This wheel drives the last intermediate gear of a model aircraft servo, close beside the output shaft. Heights are along its own axis, from the underside of the pinion it is fixed to.

- Driver: 9 teeth, module 0.3, 25°, shift +0.25, centre distance 6.75 mm, teeth from z = 3.65 to 7.45. Reduction 4:1.
- Carrying pinion: 13 teeth, module 0.4, 25°, shift +0.4, turned down to 5.7 mm from a shoulder at z = 3.95, where the wheel seats, to its upper end at z = 7.45.
- Output wheel under it: top at z = 3.65. Fixed bush above: face at z = 7.6.
- Output shaft: 5.9 mm diameter, 8.8 mm away, with a 6.7 mm collar from z = 7.5 to 7.8. The wheel is lowered past a flat on that collar, 3.04 mm from the shaft's axis.
- 57 N at the teeth at stall; 270 rpm; greased.
- 50,000 a year, as light as the load allows.

Thirty-six teeth give 4:1, and a shift of −0.25 matches the driver. The tips reach 11.25 mm: 0.22 clear of the shaft, and 0.13 clear of the flat on the way down.

Contact stress on the flanks is the concern, so the wheel takes most of the height there is. It is 3.3 mm wide, which spreads 57 N to 17 N/mm, with 0.3 mm left above the output wheel. Its top stays below the pinion's end, so the bush never rubs on it, and 0.25 mm below the collar, whose round side passes over the tips as the shaft turns.

Steel would bear more, but weighs nearly three times as much. I use 7075-T6, hobbed and hard anodised. The 0.05 backlash as cut leaves 0.025 after coating, which keeps play small this near the output.

The hole is a broached star, 0.02 mm tight on the pinion's turned-down teeth. About 2.1 mm of metal remains between it and the tooth roots.

The part in build123d (millimetres):

```python
"""Third wheel. Its origin lies in its own underside, 3.95 mm above the underside of its pinion."""

import math
from collections import namedtuple
from build123d import *

Gear = namedtuple("Gear", "module teeth pressure_angle shift backlash")
THIRD_WHEEL = Gear(0.3, 36, 25, -0.25, 0.05)
THIRD_PINION = Gear(0.4, 13, 25, 0.4, 0)


def tip_d(gear):
    return gear.module * (gear.teeth + 2 + 2 * gear.shift)


def root_d(gear):
    return gear.module * (gear.teeth - 2.5 + 2 * gear.shift)


PRESS_FIT = 0.02
THIRD_FACE = 3.3
COARSE_STUB = 5.7


def polar(r, angle):
    return r * math.cos(angle), r * math.sin(angle)


def tooth_outline(gear, cut_to=None, tight=0.0):
    """Involute teeth with one on +x; cut_to turns their tips down, and tight takes that much off all round."""
    pressure = math.radians(gear.pressure_angle)
    pitch_r = gear.module * gear.teeth / 2
    base, root, tip = pitch_r * math.cos(pressure), root_d(gear) / 2, (cut_to or tip_d(gear)) / 2 - tight
    foot = max(base, root + 0.3 * gear.module)
    thickness = gear.module * (math.pi / 2 + 2 * gear.shift * math.tan(pressure)) - gear.backlash - 2 * tight

    def half(r):
        roll = math.acos(min(base / r, 1))
        return thickness / (2 * pitch_r) + math.tan(pressure) - pressure - math.tan(roll) + roll

    step, middle = 2 * math.pi / gear.teeth, (foot + tip) / 2
    gap = step / 2 - half(foot)
    with BuildSketch(mode=Mode.PRIVATE) as teeth:
        with BuildLine():
            for at in (k * step for k in range(gear.teeth)):
                ThreePointArc(*(polar(r, at - half(r)) for r in (foot, middle, tip)))
                ThreePointArc(polar(tip, at - half(tip)), polar(tip, at), polar(tip, at + half(tip)))
                ThreePointArc(*(polar(r, at + half(r)) for r in (tip, middle, foot)))
                floor = [polar(root, at + step / 2 + side * gap * 0.3) for side in (-1, 1)]
                knees = [polar(root + (foot - root) * 0.3, at + step / 2 + side * gap * 0.82) for side in (-1, 1)]
                ThreePointArc(polar(foot, at + half(foot)), knees[0], floor[0])
                ThreePointArc(floor[0], polar(root, at + step / 2), floor[1])
                ThreePointArc(floor[1], knees[1], polar(foot, at + step - half(foot)))
        make_face()
    return teeth.sketch


def star_pilot(pinion):
    """The drill that goes before the broach of a wheel's star-shaped hole."""
    return math.ceil(root_d(pinion) * 10 + 1) / 10


def star_outline(pinion, stub):
    """The hole that grips a pinion by its stub teeth."""
    with BuildSketch(mode=Mode.PRIVATE) as star:
        add(tooth_outline(pinion, stub, PRESS_FIT / 2))
        Circle(star_pilot(pinion) / 2)
    return star.sketch


gear = THIRD_WHEEL
face = THIRD_FACE
keyed_to = THIRD_PINION
stub = COARSE_STUB

with BuildPart() as part:
    with BuildSketch():
        add(tooth_outline(gear))
        add(star_outline(keyed_to, stub), mode=Mode.SUBTRACT)
    extrude(amount=face)

result = part.part
```
